- It holds a padded support under a patient's armpit while a transfer lift raises him.
- Datum: the axis of a steel knuckle, 25 mm in diameter, at the bar's root. The axis is vertical when the bar is level, and the bar stands out square to it.
- A foam sleeve is pushed over the bar. It has a 23.5 mm bore and is 255 mm long, and starts 17 mm from the axis. It must not turn or slip.
- The bar swings sideways with the knuckle, which has its own stops.
- Load: 735 N, half the patient, at the middle of the sleeve; no yield at 1.5 times that.
- Wet, washed daily; the foam is replaced from time to time.
- 4,000 a year.

The foam's bore of 23.5 mm and the bending settle the section. A 25 mm tube stretches the foam by 1.5 mm, which holds it without glue, so a worn sleeve can be pulled off.

Bending is worst where the bar meets the knuckle. The middle of the sleeve is 144.5 mm from the axis, 132 from the knuckle's face. In S355 with a wall of 2 mm, that gives 735 x 132 / 770 = 126 MPa, or 189 at the proof load. A solid bar would add mass for nothing.

The tube is sawn, notched at the root to fit round the 25 mm knuckle, welded to it and powder-coated. It ends 298 mm from the axis, 26 beyond the sleeve, so the foam is carried over its whole length.

Daily washing settles the free end. The lifting arms tip the bar up to 45 degrees with that end on top, where an open tube holds some 95 ml of water, which rusts the bore and the root weld out of sight. So the walls have no hole, and after coating, with the bore dry, a ribbed plug for a 25 x 2 mm tube is set in the end with sealant. Its head is 25 mm wide, like the tube, so a sleeve still passes over it.

The model, in OpenSCAD, of the tube without its plug:

```openscad
// Underarm bar, stood on end: z runs along it from the knuckle's axis, which lies along y.

$fn = 96;

FRAME_D = 25;
LIGHT_D = 25;
LIGHT_WALL = 2;
BAR_L = 298;  // the free end is closed by a ribbed plug, set in sealant after coating

eps = 0.01;

// How far from the host's axis a tube is sawn, so that its notch leaves a land of 1.
function ear(host, tube) =
    round(10 * sqrt(pow(host / 2, 2) - pow(tube / 2 - 1, 2))) / 10;

// A hole or notch right through a tube, along y.
module across(d, span = 50) {
    rotate([90, 0, 0])
        cylinder(d = d, h = span, center = true);
}

EAR = ear(FRAME_D, FRAME_D);

difference() {
    translate([0, 0, EAR])
        cylinder(d = LIGHT_D, h = BAR_L - EAR);
    translate([0, 0, EAR - eps])
        cylinder(d = LIGHT_D - 2 * LIGHT_WALL, h = BAR_L - EAR + 2 * eps);
    across(FRAME_D);
}
```
